Behind a robot's base, a housing joins the wiring to a removable connector plate. Datum: on the base's flat rear face, midway across and 104 mm above the base's underside, y up.

- Base: six M6 threads at x = ±91, y = −66, 0 and 66. Its cable opening is 116 × 80 mm, centred at y = −48. An earth screw at (30, 4) must stay within reach. A 12 mm dowel at (0, 30) must not slide out.
- Connector plate: 232 × 200 × 4 mm, with holes for M5 at x = ±107, y = ±30 and ±90, and at (0, ±91).
- Inside: a cable loop 125 mm across and 32 mm thick, and a battery board reaching 30 mm in from the plate.
- Load: the plate and the pull of three plugged cables.
- Coolant and dust outside; both joints take flat gaskets.
- 800 a year.

Loop and battery board need 62 mm one behind the other. With an 8 mm back, a depth of 80 mm leaves 72 and so some room for bends.

I cast it in aluminium in a sand mould. It is open at the front, so the inside draws straight out and needs no core. With 1.5° of draft inside and out, the walls grow from 5 mm at the front to nearly 9 mm at the back. The outside, 236 × 204 mm at the back, narrows to the plate's size at the front. Both faces are milled for their gaskets.

The back has a 124 × 110 mm window from y = −80 to 30. It opens onto the cable passage and the earth screw, while its upper edge covers half the dowel and keeps it in.

Ten pillars along the walls take the plate's M5 threads. The six M6 heads sit on spots sunk 2 mm into the back, where a driver reaches them from the open front.

The part in FreeCAD (millimetres):

```python
"""Connector box. x and y count from the datum; z = 0 is the box's back, 0.8 mm off the base for the gasket, and z points to the plate."""

import math
import FreeCAD as App
import Part
from FreeCAD import Vector

DRAFT = 1.5
STOCK = 3  # on cast faces that are machined
GASKET_GAP = 0.8
PITCH = {3: 0.5, 4: 0.7, 5: 0.8, 6: 1, 8: 1.25, 10: 1.5, 12: 1.75, 16: 2}
CLEARANCE = {3: 3.4, 4: 4.5, 5: 5.5, 6: 6.6, 8: 9, 10: 11, 12: 13.5, 16: 18}
BOX_SIZE, BOX_DEPTH, BOX_WALL, BOX_FLANGE = (236, 204, 12), 80, 5, 8
BOX_WINDOW = (124, 110, 18, 0, -25)
PLATE_T = 4


def grid(xs, ys):
    return [(x, y) for x in xs for y in ys]


def oblong(width, height, radius, x=0, y=0):
    return [(x + a * (width / 2 - radius), y + b * (height / 2 - radius), radius) for a, b in ((1, -1), (1, 1), (-1, 1), (-1, -1))]


def outline(circles, grow, z):
    """A wire at height z around the four corner circles of an oblong."""
    arcs = [Part.makeCircle(r + grow, Vector(x, y, z), Vector(0, 0, 1), start, start + 90)
            for (x, y, r), start in zip(circles, (270, 0, 90, 180))]
    edges = []
    for arc, after in zip(arcs, arcs[1:] + arcs[:1]):
        edges += [arc, Part.makeLine(arc.Vertexes[-1].Point, after.Vertexes[0].Point)]
    return Part.Wire(edges)


def pad(circles, bottom, top, grow=0, draft=DRAFT):
    """A drafted body on an outline that has its nominal size, plus grow, at z = 0."""
    slope = math.tan(math.radians(draft))
    return Part.makeLoft([outline(circles, grow - z * slope, z) for z in (bottom, top)], True, True)


def pillars(points, radius, height):
    """Drafted bosses of that radius at the top, which thicken toward z = 0."""
    bosses = []
    for x, y in points:
        boss = Part.makeCone(radius + height * 0.025, radius, height, Vector(x, y, 0))
        # keep the cone's seam inside the box wall
        boss.rotate(Vector(x, y, 0), Vector(0, 0, 1), math.degrees(math.atan2(y, x)))
        bosses.append(boss)
    return bosses


def clear_hole(x, y, size, seat, sunk, head_d):
    """A clearance hole through the floor, with a counterbore above the seat."""
    return [
        Part.makeCylinder(CLEARANCE[size] / 2, seat + GASKET_GAP, Vector(x, y, -GASKET_GAP)),
        Part.makeCylinder(head_d / 2, sunk, Vector(x, y, seat)),
    ]


def tapped_hole(x, y, top, size, depth):
    """A blind tapped hole, with the drilled hole and its tip below the thread."""
    pitch = PITCH[size]
    d = round(size - pitch + 0.01, 1)
    deep = depth + 2 * pitch
    return [
        Part.makeCylinder(size / 2, depth, Vector(x, y, top - depth)),
        Part.makeCylinder(d / 2, deep - depth, Vector(x, y, top - deep)),
        Part.makeCone(0, d / 2, 0.18 * d, Vector(x, y, top - deep - 0.18 * d)),
    ]


BOX_SCREWS = grid((-91, 91), (-66, 0, 66))  # M6x20
PLATE_SCREWS = grid((-107, 107), (-90, -30, 30, 90)) + grid((0,), (-91, 91))  # M5x16

lean = BOX_DEPTH * math.tan(math.radians(DRAFT))

# The room narrows toward the floor, where its edge is rounded
room = pad(oblong(*BOX_SIZE), BOX_FLANGE, BOX_DEPTH + STOCK + 1, -BOX_WALL - 2 * lean, -DRAFT)
room = room.makeFillet(2.5, [e for e in room.Edges if e.CenterOfMass.z < BOX_FLANGE + 0.001])
room = room.cut(pillars(PLATE_SCREWS, 6.5, BOX_DEPTH + STOCK + 2))

window = pad(oblong(*BOX_WINDOW), -STOCK - 1, 20, draft=-2)

box = pad(oblong(*BOX_SIZE), 0, BOX_DEPTH)
box = box.cut(room).cut(window)

cutters = []
for x, y in BOX_SCREWS:
    cutters += clear_hole(x, y, 6, BOX_FLANGE - 2, 3, 12)
thread = math.ceil(16 - (PLATE_T + GASKET_GAP) + 2 * PITCH[5])
for x, y in PLATE_SCREWS:
    cutters += tapped_hole(x, y, BOX_DEPTH, 5, thread)

result = box.cut(cutters)
Part.show(result)
```
